Design the bearing for one end of an actuator's pivot pin.

- Pin: anodised-aluminium block with bare running surface, 14.97 mm js7. It swings slowly, 15° either way.
- Housing: an aluminium plate with an 18.00 mm seat, 4.5 mm deep, with a 0.5 mm lead-in. Beyond the seat is a 15.5 mm window.
- The block's flat face lies 1.0 mm from the plate's, and must not rub on it.
- Radial load: 400 N in work, 1,000 N at the peak, both ways. Axial load: up to 45 N of weight.
- Play on the pin: under 0.06 mm.
- Greased at assembly, indoors.
- 600 a year.

Slow swinging under a reversing load suits a greased plain bush. Phosphor bronze is harder than the bare aluminium pin; grease and the slow swing should keep the pin's wear low, which is to be tested. A flange on the bush keeps block and plate apart.

The bore is 15 mm H7. With the pin at 14.97 js7 the play is 0.02 to 0.06 mm. Pressing closes the bore a little, so it is reamed to size afterwards, in its plate.

The shank is 18.05 mm h7, which presses into the 18.00 seat, and 4 mm long, so it never bottoms in the 4.5 mm depth. With the flange, 4.6 mm of bore carries the pin: 1,000/(15 × 4.6) = 14.5 MPa at the peak.

The flange is 21 mm wide and 0.9 thick, and leaves 0.1 mm of the 1 mm gap as end play. The shank's end has a 0.3 mm chamfer to start it in the seat, and the bore one at the flange to admit the pin. The whole bush is turned from bar.

The part in build123d (millimetres):

```python
"""Base bush."""

from build123d import *

EDGE = 0.3  # chamfer at small holes and thin rings
BASE_PIVOT_D = 15
BUSH_WALL, BUSH_L, BUSH_FLANGE_T, BUSH_FLANGE = 1.5, 4, 0.9, 3
BUSH_PRESS = 0.05


def half_section(points):
    """Half the section of a round piece, from (radius, z) corners."""
    with BuildSketch(Plane.XZ) as section:
        Polygon(*points, align=None)
    return section.sketch


def bush_section(pivot):
    """A flanged bush: the flange lies below z = 0, the shank above."""
    bore, shank = pivot / 2, pivot / 2 + BUSH_WALL + BUSH_PRESS / 2
    flange = pivot / 2 + BUSH_FLANGE
    return [(bore + EDGE, -BUSH_FLANGE_T), (flange, -BUSH_FLANGE_T), (flange, 0), (shank, 0), (shank, BUSH_L - EDGE),
            (shank - EDGE, BUSH_L), (bore, BUSH_L), (bore, EDGE - BUSH_FLANGE_T)]


with BuildPart() as bush:
    revolve(half_section(bush_section(BASE_PIVOT_D)), Axis.Z)

result = bush.part
```
